- Function: in each of a robot wrist's two roll joints, it connects the moving link to bearing and servo.
- Datum: roll axis; z = 0 on the servo horn's face.
- Horn: 16 across, four M2 threads on a 12 circle, 2.3 deep. It floats on its spline and takes torque only.
- Double-row bearing: bore 17, width 7, at z 2 to 9; inner ring 19.9 across.
- Moving link: flat boss at z 9 with a 7.2 bore in its middle. It must clamp the inner ring. Four M2 screws on the 12 circle come through it, and have to end in the horn.
- Loads, worst joint: 0.5 N m tipping from payload and wrist, 0.66 N m peak torque.
- Used twice per arm, so 6,000 a year.

One set of four M2 screws can hold everything here: link, hub and horn in a single stack. So the hub has no threads, just four 2.3 mm holes right through its 8.8 mm. At peak torque each screw carries 0.66 / (4 x 0.006) = 28 N across it.

The screws leave only 1.35 mm of metal to the journal, and the bearing's tipping load passes there, so I choose 6061-T6 aluminium. It is turned from bar in two chuckings and drilled in a jig.

The journal is 17.01 mm, a light press in the bearing. A collar 2 mm thick holds the inner ring; at 19.84 mm across it stays just inside that ring's edge and can't rub on the outer one. On the far end a 7 mm spigot, 1.7 long, centres the link. The 5 mm bore goes right through.

The journal is 6.8 mm long and ends at z 8.8, so that the link clamps the inner ring and never lands on the hub. A ring may be 0.12 mm narrower than its nominal 7 mm; on a 7 mm journal the link would then stop at the hub and leave that gap at the ring. With 6.8 mm, even the narrowest ring stands 0.08 mm proud of the journal. The spigot's tip is at z 10.5, so it reaches 1.5 mm into the link.

CAD program (CadQuery, mm):

```python
"""Roll hub."""

import cadquery as cq

CLEAR = 2.3
LEAD_IN = 0.4
SMALL_BOLTS = 12
BORE = 17
RACE = 19.9
ROLL_WIDTH = 7
JOURNAL_PRESS = 0.01
COLLAR, BREAK = RACE - 0.06, 0.3  # the collar's diameter, and the small chamfers
HUB_COLLAR, HUB_SPIGOT, HUB_SPIGOT_LONG, HUB_BORE = 2, 7, 1.5, 5  # of the roll hubs; the spigot's length is what enters the link
HUB_LONG = HUB_COLLAR + ROLL_WIDTH  # to the moving link's boss
CLAMP_GAP = 0.2  # the journal ends so far short of the boss, which thus clamps even a ring 0.12 too narrow


def make_roll_hub():
    """Carries the moving link in the bearing of a roll joint; the horn's face lies on z = 0."""
    r, journal, collar, spigot, end = HUB_BORE / 2, (BORE + JOURNAL_PRESS) / 2, COLLAR / 2, HUB_SPIGOT / 2, HUB_LONG + HUB_SPIGOT_LONG
    face = HUB_LONG - CLAMP_GAP
    profile = [
        (r, 0), (collar - BREAK, 0), (collar, BREAK), (collar, HUB_COLLAR), (journal, HUB_COLLAR), (journal, face - LEAD_IN), (journal - LEAD_IN, face),
        (spigot, face), (spigot, end - BREAK), (spigot - BREAK, end), (r, end),
    ]
    return (
        cq.Workplane("XZ")
        .polyline(profile).close()
        .revolve(360, (0, 0), (0, 1))
        .faces("<Z").workplane(origin=(0, 0, 0))
        .polarArray(SMALL_BOLTS / 2, 45, 360, 4)
        .hole(CLEAR)
    )


result = make_roll_hub()
```
